Twelve of these are needed a year, to close the front of a small flooded thruster motor. Each fairs the hub, lets water through to the motor, and holds the motor's cable where it leaves. The datum is the motor base's front face, on the shaft axis.

- The base is 40 in diameter there.
- It takes two 2.9 x 13 tapping screws, heads 5.5 wide, on opposite sides at radius 15. They need about 7 of thread in the base.
- The cable, 6.3 in diameter, lies on the base's rim and leaves radially, at a right angle to the line of the screws.
- A turning shaft collar, 11 in diameter, stands inside, and the shaft's end reaches 8.1 above the datum.
- The screws must be reachable from ahead.
- It works in fresh water down to 100 m, flooded, so it bears no pressure difference.

Since the part floods, it needs only a thin shell, and a PA12 powder print gives the hollow nose, the screw pockets and the slots without tooling.

The outside continues the 40 mm hub for 11 mm, then curves to a tip 38 from the base. The wall is 2.5. Two 9 mm columns inside carry the screws and leave 5 mm to the collar. Each screw head seats 6 above the base, so a 13 mm screw has 7 left for its thread. The 6.2 pockets run forward for the driver. From 15 up they open outward, because the curving shell would leave less than 1.6 of wall beside them.

A notch 6.3 wide and 5.8 high holds the cable's jacket on the base's rim, and squeezes its 6.3 by 0.5. A notch as high as the cable would fit without squeeze: it would keep the cable in its place but not grip it, and a tug would go on to the wires inside. The notch's hold against a tug is still to be tested. Three slots, 1.8 wide and 4.5 high, stand opposite the cable and let water in.

CAD program (FreeCAD, mm):

```python
"""Nose cone. z points to the tip, and the base's front face, the brief's datum, lies at z = 35."""

import math
import FreeCAD as App
import Part
from FreeCAD import Vector

CLEAR = {2: 2.4, 3: 3.4, 4: 4.5, 5: 5.5, 6: 6.6}  # clearance holes by thread
HUB_R = 20
HUB_WALL = 3
NOSE_TIP = 73
BASE_FRONT = 35
NOSE_SCREW_R, NOSE_SEAT, NOSE_SHOULDER, NOSE_WALL, CABLE_D = 15, 41, 46, 2.5, 6.3
NOSE_POCKET, NOSE_LIP = 6.2, 50  # each screw's pocket opens outward from this height, where its wall is still 1.6 thick
CABLE_Z = BASE_FRONT + CABLE_D / 2  # the nose cone holds the cable's jacket on the base's rim
CABLE_SQUEEZE = 0.5  # the notch is so much lower than the cable, to grip its jacket
NOSE_VENT = (1.8, 4.5)
VENT_STEP = 15
ORIGIN, UP = Vector(0, 0, 0), Vector(0, 0, 1)


def circle_of(diameter, count, start=0):
    return [(diameter / 2 * math.cos(a), diameter / 2 * math.sin(a)) for a in (math.radians(start + 360 * k / count) for k in range(count))]


def holes(points, z, d, depth):
    """Holes that go down from height z at the points."""
    return [Part.makeCylinder(d / 2, depth, Vector(x, y, z - depth)) for x, y in points]


def brick(x, y, z):
    """A box between the given limits."""
    return Part.makeBox(x[1] - x[0], y[1] - y[0], z[1] - z[0], Vector(x[0], y[0], z[0]))


def ogive(radius, z0, shoulder, tip):
    """A cone that is straight from z0 to the shoulder."""
    height = tip - shoulder
    bend = (radius**2 + height**2) / (2 * radius)  # the arc starts parallel to the axis
    half = math.atan2(height, bend - radius) / 2
    middle = Vector(radius - bend + bend * math.cos(half), 0, shoulder + bend * math.sin(half))
    top, side = Vector(0, 0, tip), Vector(radius, 0, shoulder)
    line = Part.makePolygon([top, Vector(0, 0, z0), Vector(radius, 0, z0), side])
    arc = Part.Arc(side, middle, top).toShape()
    section = Part.Face(Part.Wire(line.Edges + [arc]))
    return section.revolve(ORIGIN, UP, 360)


def slot(width, length, depth, angle):
    """An upright round-ended slot, centred on the seam, that goes in from outside the hub at the angle."""
    x, r, s = HUB_R + 1, width / 2, (length - width) / 2
    low, high = BASE_FRONT - s, BASE_FRONT + s
    a, b, c, d = Vector(x, -r, low), Vector(x, r, low), Vector(x, r, high), Vector(x, -r, high)
    outline = Part.Wire([
        Part.Arc(a, Vector(x, 0, low - r), b).toShape(),
        Part.LineSegment(b, c).toShape(),
        Part.Arc(c, Vector(x, 0, high + r), d).toShape(),
        Part.LineSegment(d, a).toShape(),
    ])
    return Part.Face(outline).extrude(Vector(-depth, 0, 0)).rotated(ORIGIN, UP, angle)


def flushing_slots(size, angles):
    """Round-ended slots through the hub's wall, on both sides of the seam between base and nose cone."""
    return [slot(size[0], 2 * size[1], HUB_WALL + 1.5, angle) for angle in angles]


screws = circle_of(2 * NOSE_SCREW_R, 2)
room = ogive(HUB_R - NOSE_WALL, BASE_FRONT, NOSE_SHOULDER, NOSE_TIP - 3)
for boss in holes(screws, NOSE_TIP, 9, NOSE_TIP - BASE_FRONT):
    room = room.cut(boss)

part = ogive(HUB_R, BASE_FRONT, NOSE_SHOULDER, NOSE_TIP).cut(room)
opening = brick((NOSE_SCREW_R, HUB_R), (-NOSE_POCKET / 2, NOSE_POCKET / 2), (NOSE_LIP, NOSE_TIP))
cuts = holes(screws, NOSE_TIP, NOSE_POCKET, NOSE_TIP - NOSE_SEAT)
cuts += [opening, opening.rotated(ORIGIN, UP, 180)]
cuts += holes(screws, NOSE_TIP, CLEAR[3], NOSE_TIP - BASE_FRONT)
cuts.append(slot(CABLE_D, 2 * (CABLE_Z - BASE_FRONT - CABLE_SQUEEZE) + CABLE_D, 7, 90))
cuts += flushing_slots(NOSE_VENT, (-90 - VENT_STEP, -90, VENT_STEP - 90))
for tool in cuts:
    part = part.cut(tool)

result = part.removeSplitter()
Part.show(result)
```
